Lower leg of a walking robot: it carries the knee servo at its top and stands on the floor with its tip.

Take the knee axis as datum, +x outward from the body, +y up the servo's case, in mm. The case fills x = -10 to 10 and y = -9.75 to 30.75, and passes through the leg's plane. Its ears rest against the leg, with M4 holes at (±5, 35.25) and (±5, -14.25). The servo arrives with its lead and plug attached. The centre of the foot's tip is at (27, -118).

If the robot is dragged, the foot takes 9 N square to the leg's plane. The floor is dry and level. Three legs are left-handed and three right-handed. Quantity: 4,800 a year.

Everything that this leg meets lies in one plane, so I cut it flat from 3 mm aluminium 5052-H32 by laser. Turned over, it serves the other side.

The servo sits in a notch that is open towards the body, so it slides in sideways and its plug needn't be threaded through. The notch is 41 mm long for a case of 40.5. Two fingers, 9.5 mm wide, carry the ears.

Two arcs shape the shin, which narrows to a tip of 5 mm radius. A fillet of 31 mm radius eases the lower finger into the shin. The weakest place below the servo is a 3 mm hole 45.5 mm under the axis, where 15.1 mm of width is left. Dragging bends it by 9 x 72.5 / (15.1 x 3² / 6) = 29 MPa, against a yield of about 160.

There is also a curved three-cornered window, and four more 3 mm holes.

The part in CadQuery (millimetres):

```python
"""Tibia."""

import math
import cadquery as cq

PLATE_T = 3
M4_HOLE = 4.3
SHAFT_OFFSET = 10.5
EAR_PITCH = (49.5, 10)
SERVO_OPENING = 41
FINGER_W, FINGER_END, NOTCH_DEPTH = 9.5, -7, 12
TOE, TOE_R = (27, -118), 5
SHIN_CENTRE, CALF_CENTRE = (-140, -56), (-90, -77)
SHOULDER_R, THROAT_R, NOTCH_R, CLAW_WINDOW_R = 9, 31, 1.5, 1
CLAW_WINDOW = [(20.6, 3.5), (19.6, -8), (16.3, -15.8), (26, -27), (32.6, -43), (29.3, -19)]
CLAW_HOLE, CLAW_HOLES = 3, [(19.5, 10.5), (33.5, -45.5), (32.5, -98), (30, -108), (27.3, -118)]


def toward(a, b, distance):
    """The point at that distance from a, in the direction of b."""
    scale = distance / math.dist(a, b)
    return (a[0] + (b[0] - a[0]) * scale, a[1] + (b[1] - a[1]) * scale)


def corners(x, y):
    return [(i * x, j * y) for i in (-1, 1) for j in (-1, 1)]


EAR_HOLES = [(SHAFT_OFFSET + x, y) for x, y in corners(EAR_PITCH[0] / 2, EAR_PITCH[1] / 2)]

notch_top, notch_foot = SHAFT_OFFSET + SERVO_OPENING / 2, SHAFT_OFFSET - SERVO_OPENING / 2
top, foot = notch_top + FINGER_W, notch_foot - FINGER_W
shin_r, calf_r = math.dist(SHIN_CENTRE, TOE) + TOE_R, math.dist(CALF_CENTRE, TOE) - TOE_R
shoulder = (SHIN_CENTRE[0] + math.sqrt(shin_r**2 - (top - SHIN_CENTRE[1]) ** 2), top)
throat = (CALF_CENTRE[0] + math.sqrt(calf_r**2 - (foot - CALF_CENTRE[1]) ** 2), foot)
toe_out, toe_in = toward(SHIN_CENTRE, TOE, shin_r), toward(CALF_CENTRE, TOE, calf_r)

tibia = (
    cq.Workplane("XY")
    .moveTo(FINGER_END, top)
    .lineTo(*shoulder)
    .radiusArc(toe_out, shin_r)
    .threePointArc((TOE[0], TOE[1] - TOE_R), toe_in)
    .radiusArc(throat, -calf_r)
    .lineTo(FINGER_END, foot)
    .threePointArc((FINGER_END - FINGER_W / 2, (foot + notch_foot) / 2), (FINGER_END, notch_foot))
    .lineTo(NOTCH_DEPTH, notch_foot)
    .lineTo(NOTCH_DEPTH, notch_top)
    .lineTo(FINGER_END, notch_top)
    .threePointArc((FINGER_END - FINGER_W / 2, (notch_top + top) / 2), (FINGER_END, top))
    .close()
    .extrude(PLATE_T / 2, both=True)
)

claw_window = (
    cq.Workplane("XY")
    .moveTo(*CLAW_WINDOW[0])
    .threePointArc(CLAW_WINDOW[1], CLAW_WINDOW[2])
    .threePointArc(CLAW_WINDOW[3], CLAW_WINDOW[4])
    .threePointArc(CLAW_WINDOW[5], CLAW_WINDOW[0])
    .close()
    .extrude(PLATE_T, both=True)
)
tibia = tibia.cut(claw_window)

for corner, radius in (
    (shoulder, SHOULDER_R),
    (throat, THROAT_R),
    ((NOTCH_DEPTH, notch_foot), NOTCH_R),
    ((NOTCH_DEPTH, notch_top), NOTCH_R),
    *[(p, CLAW_WINDOW_R) for p in CLAW_WINDOW[::2]],
):
    tibia = tibia.edges(cq.selectors.NearestToPointSelector((*corner, 0))).fillet(radius)

ear_holes = (
    cq.Workplane("XY")
    .pushPoints([(y, x) for x, y in EAR_HOLES])
    .circle(M4_HOLE / 2)
    .extrude(PLATE_T, both=True)
)
claw_holes = (
    cq.Workplane("XY")
    .pushPoints(CLAW_HOLES)
    .circle(CLAW_HOLE / 2)
    .extrude(PLATE_T, both=True)
)

result = tibia.cut(ear_holes).cut(claw_holes)
```
